- Two of these sit on one shaft in a valve's switch box. Each works a roller-lever microswitch at one end of a 90 degree travel, which fitters can trim by 5 degrees either way.
- Datum: shaft axis and the face of the cam's hub flange.
- Hub: 96 splines, 22 mm across and 0.5 mm deep, standing 2 mm above a 24 mm flange. The shaft beyond is 12 mm round.
- Setting: by hand, by sliding the cam off the splines, turning it and letting go.
- Spring: 16 mm outside, 9.3 mm long as fitted, between the two cams; it pushes each onto its hub.
- Room: the hub flanges face each other 17.3 mm apart.
- Roller: 4.8 mm across and 4.8 mm wide, its middle 3.5 mm above the flange. Switch free at radius 13 mm, pressed at 15 mm.
- Dry, inside a sealed box, beside 230 V contacts.
- Quantity: 10,000 a year.

A cam that is reset by hand needs fine splines, and 96 of them give steps of 3.75 degrees. Moulding makes them at no extra cost per piece. PC insulates beside the live contacts, and its low shrinkage suits splines only 0.5 mm deep.

The rim is 13 mm in radius where the switch is free and 15 mm on the lobe. The lobe spans 32 degrees, so the switch stays pressed when the end of travel is trimmed 5 degrees further. Ramps of 8 degrees on both sides let the roller climb from either direction. The lobe is symmetrical, so the same cam serves the second switch turned over.

At 7 mm high, the cam carries the 4.8 mm roller with 1.1 mm to spare on each side. Two cams leave 3.3 mm between them, enough to slide one 2 mm clear of its splines.

A spline socket 2.2 mm deep on one face and a spring recess 3 mm deep on the other leave a 1.8 mm web, close to the 1.9 mm rim.

The model, in FreeCAD:

```python
"""Switch cam."""

from math import cos, degrees, pi, radians, sin, tan

import FreeCAD as App
import Part
from FreeCAD import Vector

SHAFT_BODY_D = 12
SPLINE_D = 22
SPLINES = 96
TRIP_H = 7
TRIP_R = 13
LOBE_R = 15
LOBE = radians(16)
RAMP = radians(8)

ORIGIN = Vector(0, 0, 0)
Z = Vector(0, 0, 1)


def polar(r, a, z=0):
    return Vector(r * cos(a), r * sin(a), z)


def serration(d):
    points = [polar(d / 2 - 0.5 * (k % 2), k * pi / SPLINES) for k in range(2 * SPLINES)]
    return Part.Face(Part.makePolygon(points + points[:1]))


def mirrored(shape):
    return shape.mirror(ORIGIN, Vector(0, 1, 0))


def opposite(p):
    return Vector(p.x, -p.y, p.z)


ramp = LOBE + RAMP
inset = TRIP_H * tan(radians(0.5))
top_r = TRIP_R - inset
up = Vector(0, 0, TRIP_H)

# The ramps run on to a tip beyond the lobe, which is then trimmed by the lobe's cone
corner = polar(TRIP_R, ramp)
along = (polar(LOBE_R, LOBE) - corner).normalize()
inward = Vector(along.y, -along.x, 0)
radial = polar(-1, ramp)
tip = corner - along * (corner.y / along.y)

heel_top = polar(top_r, ramp, TRIP_H)
ramp_top = corner + inward * inset + up
tip_top = ramp_top - along * (ramp_top.y / along.y)
corner_mid = corner + (inward + radial).normalize() * inset + up

# Drafted sides, with a small cone at each inside corner between heel and ramp
slant = Part.makeLine(corner, heel_top)
heel = slant.revolve(ORIGIN, Z, 360 - 2 * degrees(ramp))
corner_cone = slant.revolve(corner, Z, degrees(radial.getAngle(inward)))
ramp_face = Part.Face(Part.makePolygon([corner, tip, tip_top, ramp_top, corner]))

bottom = Part.Face(Part.Wire([
    Part.Arc(corner, Vector(-TRIP_R, 0, 0), opposite(corner)).toShape(),
    Part.makeLine(opposite(corner), tip),
    Part.makeLine(tip, corner),
]))
top = Part.Face(Part.Wire([
    Part.Arc(heel_top, Vector(-top_r, 0, TRIP_H), opposite(heel_top)).toShape(),
    Part.Arc(opposite(heel_top), opposite(corner_mid), opposite(ramp_top)).toShape(),
    Part.makeLine(opposite(ramp_top), tip_top),
    Part.makeLine(tip_top, ramp_top),
    Part.Arc(ramp_top, corner_mid, heel_top).toShape(),
]))

sides = [heel, corner_cone, ramp_face, mirrored(corner_cone), mirrored(ramp_face)]
cam = Part.Solid(Part.Shell(sides + [bottom, top]))

lobe = Part.makeCone(LOBE_R, LOBE_R - inset, TRIP_H)
lobe.rotate(ORIGIN, Z, 180)  # keeps the seam off the lobe
cam = cam.common(lobe)

cam = cam.cut(serration(SPLINE_D + 0.2).extrude(Vector(0, 0, 2.2)))
cam = cam.cut(Part.makeCone(SPLINE_D / 2 - 3 * tan(radians(2)), SPLINE_D / 2, 3, Vector(0, 0, TRIP_H - 3)))
cam = cam.cut(Part.makeCylinder(SHAFT_BODY_D / 2 + 0.15, TRIP_H))

result = cam
Part.show(result)
```
